A hand hoist winds 4 mm wire rope on a drum, and the rope needs leading out at the back of the frame. Take the drum axis as datum, x forward and z up.

The guide sits on the frame's floor at z -96, between cheeks 50 mm apart whose bottom corners have an 8 mm radius. The floor ends at x -28. One M10 bolt at x -10 holds the guide, and it must not turn on that bolt. The loaded rope hangs at about x -40. It leaves the drum anywhere from 15 to 37 mm behind the axis and up to 12.5 mm to either side, under 4.45 kN.

The rope is renewed ready made: its 9.6 mm ball must pass through the guide, while the 9.5 × 13.5 mm sleeve at the other end must not. Outdoor use; 3,000 a year.

The rope bends most when it comes off the bare barrel: about 11° backward and up to 8° sideways at the guide, or 14° in all. That presses on the eye with 2 × 4,450 × sin 7°, or about 1.1 kN, mostly in the plane of a flat plate. So a plate will do: 5 mm S355, laser cut, tumbled and zinc plated.

The eye is 11 mm, between the ball's 9.6 and the sleeve's 13.5, and its centre is 29 mm behind the bolt. Its edge is milled to a 4 mm radius toward the drum, where the rope bends, and to 1 mm below.

The flat of the floor between the corner radii is 34 mm wide. The plate's shoulders are 33.6 mm wide there, so they meet the corners after 0.2 mm and one bolt is enough. Around the eye the plate is 26 mm wide, which leaves 7.5 mm on each side of the hole.

The model, in OpenSCAD:

```openscad
// Rope guide. x counts from the drum's axis, but z from the frame's floor, which is 96 below that axis.

$fn = 96;

BOLT_X = -10;
BOLT_HOLE = 10.5;
GUIDE_T = 5; // its shoulders lie between the cheeks' bottom corners, so that it can't turn on its bolt
GUIDE_EDGE = [[3, 9.5, 2], [-12, 9.5, 4], [-19, 16.8, 3], [-28, 16.8, 3], [-33, 13, 4], [-61, 13, 3]]; // x, y, corner radius
GUIDE_EYE_X = -39;
GUIDE_EYE_D = 11;
GUIDE_FLARE = 4; // the eye's radius toward the drum
GUIDE_ROUND = 1; // and toward the hook
eps = 0.01;

function unit(v) = v / norm(v);

// Arc of radius r that rounds the corner p between its neighbours a and b
function corner_arc(a, p, b, r) =
    let (
        u = unit(a - p),
        v = unit(b - p),
        half = acos(u * v) / 2,
        w = unit(u + v),
        centre = p + w * r / sin(half),
        middle = atan2(-w[1], -w[0]),
        sweep = (cross(u, v) < 0 ? 1 : -1) * (180 - 2 * half),
        steps = ceil($fn * abs(sweep) / 360)
    )
    [for (i = [0 : steps])
        let (angle = middle + sweep * (i / steps - 0.5))
        centre + r * [cos(angle), sin(angle)]];

module outline() {
    last = len(GUIDE_EDGE) - 1;
    corners = concat(
        GUIDE_EDGE,
        [for (i = [last : -1 : 0]) [GUIDE_EDGE[i][0], -GUIDE_EDGE[i][1], GUIDE_EDGE[i][2]]]
    );
    points = [for (c = corners) [c[0], c[1]]];
    n = len(points);
    polygon([
        for (i = [0 : n - 1])
            each corner_arc(points[(i + n - 1) % n], points[i], points[(i + 1) % n], corners[i][2])
    ]);
}

module eye() {
    r = GUIDE_EYE_D / 2;
    flare = GUIDE_FLARE - 0.01;
    step = 360 / $fn;
    rotate_extrude()
        polygon(concat(
            [[0, -eps], [r + GUIDE_ROUND, -eps]],
            [for (a = [270 : -step : 180])
                [r + GUIDE_ROUND, GUIDE_ROUND] + GUIDE_ROUND * [cos(a), sin(a)]],
            [for (a = [180 : -step : 90])
                [r + flare, GUIDE_T - flare] + flare * [cos(a), sin(a)]],
            [[r + flare, GUIDE_T + eps], [0, GUIDE_T + eps]]
        ));
}

difference() {
    linear_extrude(GUIDE_T)
        outline();

    translate([BOLT_X, 0, -eps])
        cylinder(d = BOLT_HOLE, h = GUIDE_T + 2 * eps);

    translate([GUIDE_EYE_X, 0, 0])
        eye();
}
```
